People watch their samples through the door of this benchtop freeze dryer while vacuum loads it with 0.1 MPa. From the centre and front plane of the chamber's rim, a silicone gasket with a 10 mm wide base and a 4.5 mm high pad follows a 390 x 370 mm rectangle with 15 mm corners, the pad 1.5 mm off the rim until vacuum draws the door in by 2.5 mm; two hinge leaves bear 209 mm to the right, centred 108 mm above and below, with M5 holes ±14 and ±42 mm from their middles and 15.7 mm forward; and a 16 mm latch bush goes through 217 mm to the left, with a 4 mm locking pin 13.5 mm below it, reaching 6 mm in. Vapour holds water and some acetonitrile but never alcohol, and 300 doors are needed a year.

The door must be clear and carry 0.1 x 390 x 370 = 14.4 kN. Cast acrylic, routed from plate and polished, doesn't suit: alcohol is excluded, but acetonitrile also crazes and softens acrylic, and under vacuum the door could then break.

At 25.4 mm thick an acrylic door's bending stress would be 0.31 x 0.1 x 370² / 25.4² = 6.6 MPa. A 19 mm plate would see 11.8 MPa, over the 10 MPa or so that acrylic bears for years even without solvents. Near acetonitrile neither thickness is safe.

The door is therefore an aluminium frame, milled from 25.4 mm 6061-T6 plate and anodised, with a 340 x 320 mm window. A toughened glass pane of 360 x 340 x 12 mm with 10 mm corners, bought as a piece of its own, is set in from outside, so that vacuum presses it onto a ledge 25.4 - 12 - 1 = 12.4 mm thick. A 1 mm bed of silicone seals it there and keeps glass off metal, and the 2 mm gap round its edge is filled with silicone too. Even if it spanned the full 370 mm, it would see 0.31 x 0.1 x 370² / 12² = 29 MPa, and toughened glass bears about 50 MPa for years. Frame and pane weigh 4.3 + 3.7 = 8 kg, where acrylic would weigh 5.4 kg, so the hinges' designer is asked for a pair that carries 8 kg.

A groove 9.2 mm wide grips the gasket's 10 mm base. It is 3 mm deep, so the pad stands 1.5 mm proud. When vacuum draws the door in, the pad is squeezed 1 mm and the door's face stays 0.5 mm off the steel.

The outline is 445 x 410 mm with 35 mm corners. It reaches further out on the left, so that the 16.2 mm latch hole lies outside the gasket and needs no seal. Eight holes in the right edge, 8.1 mm across and 13 mm deep, take bonded brass inserts, because threads cut in aluminium gall and wear.

The model, in build123d:

```python
"""The door's aluminium frame; its glass pane is a piece of its own. x runs to the right and z up from the centre of the chamber's rim; the rim's front plane is y = -17, and -y is forward."""

from build123d import *

AXIS = 487
ROOM_W = 384
ROOM_H = 364
ROOM_R = 12
PLATE = 6
DOOR_LEFT, DOOR_RIGHT, DOOR_H, DOOR_R, DOOR_T, DOOR_IN = -236, 209, 410, 35, 25.4, -20
DOOR_OUT, GROOVE, GROOVE_W = DOOR_IN - DOOR_T, 3, 9.2
HINGES = (AXIS - 108, AXIS + 108)
LEAF_SCREWS = (-42, -14, 14, 42)
INSERT_HOLE = (8.1, 13)
LATCH_X = -217
BUSH_PIN = -13.5
BUSH_HOLE = 16.2
DOOR_EDGE = 2
PIN_DEPTH = 7
WINDOW = (340, 320, 10)  # width, height and corner radius
PANE, PANE_R = (360, 340, 12), 10  # toughened glass
PANE_GAP, PANE_BED = 2, 1  # silicone round the pane and under it
LEFT = (-1, 0, 0)
AFT = (0, 1, 0)
FORE = (0, -1, 0)
UP = (0, 0, 1)
STANDING, CUT = (Align.CENTER, Align.CENTER, Align.MIN), Mode.SUBTRACT


def seat(point, axis=UP):
    return Plane(point, z_dir=axis).location


def front(y):
    """The plane at that y, drawn in x and z; it looks toward -y."""
    return Plane.XZ.offset(-y)


def rounds(points, axis, d, length, mode=Mode.ADD):
    with Locations(*[seat(point, axis) for point in points]):
        Cylinder(d / 2, length, align=STANDING, mode=mode)


def holes(points, axis, d, depth):
    rounds(points, axis, d, depth, CUT)


DOOR_INSERTS = [(DOOR_RIGHT, DOOR_IN - DOOR_T / 2, z - AXIS + k) for z in HINGES for k in LEAF_SCREWS]


def rim_outline(outward, mode=Mode.ADD):
    """So far outside the middle of the chamber's rim."""
    grown = PLATE + 2 * outward
    return RectangleRounded(ROOM_W + grown, ROOM_H + grown, ROOM_R + grown / 2, mode=mode)


with BuildPart() as door:
    with BuildSketch(front(DOOR_IN)):
        with Locations(((DOOR_LEFT + DOOR_RIGHT) / 2, 0)):
            RectangleRounded(DOOR_RIGHT - DOOR_LEFT, DOOR_H, DOOR_R)
    extrude(amount=DOOR_T)
    fillet(door.faces().sort_by(Axis.Y)[0].edges(), DOOR_EDGE)
    with BuildSketch(front(DOOR_IN)):
        rim_outline(GROOVE_W / 2)
        rim_outline(-GROOVE_W / 2, CUT)
    extrude(amount=GROOVE, mode=CUT)
    with BuildSketch(front(DOOR_IN)):
        RectangleRounded(*WINDOW)
    extrude(amount=DOOR_T, mode=CUT)
    with BuildSketch(front(DOOR_OUT)):  # the pane's seat, which leaves a ledge round the window
        RectangleRounded(PANE[0] + 2 * PANE_GAP, PANE[1] + 2 * PANE_GAP, PANE_R + PANE_GAP)
    extrude(amount=-(PANE[2] + PANE_BED), mode=CUT)
    holes([(LATCH_X, DOOR_IN, 0)], FORE, BUSH_HOLE, DOOR_T)
    holes([(LATCH_X, DOOR_OUT, BUSH_PIN)], AFT, 4.5, PIN_DEPTH)
    holes(DOOR_INSERTS, LEFT, *INSERT_HOLE)

result = door.part
```
